An orchard mower's side arm swings on a fixed 25 mm pin, through two sealed 6205 ball bearings in a common hub. The hub's shoulders hold the outer rings 96 mm apart, and between them its bore is 45 mm. A nut on the pin clamps the whole stack with up to 20 kN. Design the part that carries this clamp from one inner ring to the other, whose end faces reach from 25 to about 33 mm in diameter, so that the balls are not squeezed; 300 are needed a year.

The clamp must bypass the balls, so the part is a plain sleeve as long as the distance between the hub's shoulders: 96 mm. If it were short, the nut would draw the inner rings together and preload the bearings. Length and square ends are what matter here.

The outside diameter is 32 mm, so the sleeve bears only on the inner rings and stays off the seals. The 25.5 mm bore slides over the pin. One end has 0.4 mm chamfers, which leave a ring from 26.3 to 31.2 mm, or 221 mm². At 20 kN that is 90 MPa, well within S235.

It is turned from thick-walled tube, which saves drilling a long bore, then parted off and zinc-plated.

The model, in CadQuery:

```python
"""Swing spacer."""

import cadquery as cq

SWING_HUB_L = 126
SWING_BEARING = (25, 52, 15)

bore = 25.5
d = 32
length = SWING_HUB_L - 2 * SWING_BEARING[2]

result = (
    cq.Workplane("XY")
    .circle(d / 2)
    .circle(bore / 2)
    .extrude(length)
    .faces(">Z")
    .edges()
    .chamfer(0.4)
)
```
